Where a robot's harness leaves a cast wall, it loops freely and bends with every move. A fitting must hold its rubber grommet and guide it outward. Each robot has two such places, so 2,000 a year.

- Wall: flat over Ø57. Three M4 threads lie 20.5 mm from the centre, at 45°, 90° and 135° round the lower half.
- Grommet: its Ø34 flange sits in the wall, stands 0.5 mm proud, and must be pressed flush.
- Its sleeve is 27 × 19 mm at the root with 5 mm corners. It projects 41 mm from the wall and flexes.
- Nothing may chafe the sleeve or the looping leads.
- Indoor dust, oil mist and splashes.

Acetal is smooth, stands up to oil and machines cleanly. I part a 56 mm disc, 16 mm thick, from bar and mill the rest. That needs no mould.

The 27 × 19 mm window fits the sleeve's root and supports it for 16 mm. The remaining 25 mm can bend. A 2 mm radius round the outer mouth gives the sleeve no edge to bend over. The flat underside covers the grommet's flange and presses it flush.

The three screw holes are 6 mm, for brass sleeves that take the clamp load, since acetal creeps under a screw head. Each has an 8.2 mm recess, 6 mm deep. Sleeve head and M4 head need 5 mm, so they end below the surface and cannot catch a lead. The outer rim has a 1 mm chamfer. Left sharp, the rims of the three recesses could chafe a lead that sags onto the face, so each has a 0.3 mm chamfer. The outer two recesses lie only 0.6 mm from the mouth's radius, so it can't be much larger.

The part in CadQuery (millimetres):

```python
"""Cable fitting."""

import math
import cadquery as cq

EDGE_BREAK = 0.3  # milled chamfer on the recesses' rims, where a lead may sag
LIMITER = {3: (3.2, 5, 7), 4: (4.3, 6, 8)}


def polar(radius, angle):
    return radius * math.cos(math.radians(angle)), radius * math.sin(math.radians(angle))


FITTING_D, FITTING_HEIGHT, FITTING_WINDOW, WINDOW_CORNER, WINDOW_MOUTH = 56, 16, (27, 19), 5, 2
FITTING_SPOTS = [polar(20.5, a) for a in (-135, -90, -45)]
FITTING_GRIP = 10

fitting_window = cq.Sketch().rect(*FITTING_WINDOW).vertices().fillet(WINDOW_CORNER)

fitting = (
    cq.Workplane("XY")
    .circle(FITTING_D / 2)
    .extrude(FITTING_HEIGHT)
    .faces(">Z")
    .edges()
    .chamfer(1)
    .cut(cq.Workplane("XY").placeSketch(fitting_window).extrude(FITTING_HEIGHT))
)
fitting = fitting.faces(">Z").wires(cq.selectors.LengthNthSelector(0)).edges().fillet(WINDOW_MOUTH)
fitting = (
    fitting.faces(">Z")
    .workplane(origin=(0, 0, FITTING_HEIGHT))
    .pushPoints(FITTING_SPOTS)
    .cboreHole(LIMITER[4][1], LIMITER[4][2] + 0.2, FITTING_HEIGHT - FITTING_GRIP)
)
fitting = (
    fitting.faces(">Z")
    .edges("%CIRCLE")
    .edges(cq.selectors.RadiusNthSelector(0))
    .chamfer(EDGE_BREAK)
)

result = fitting
```
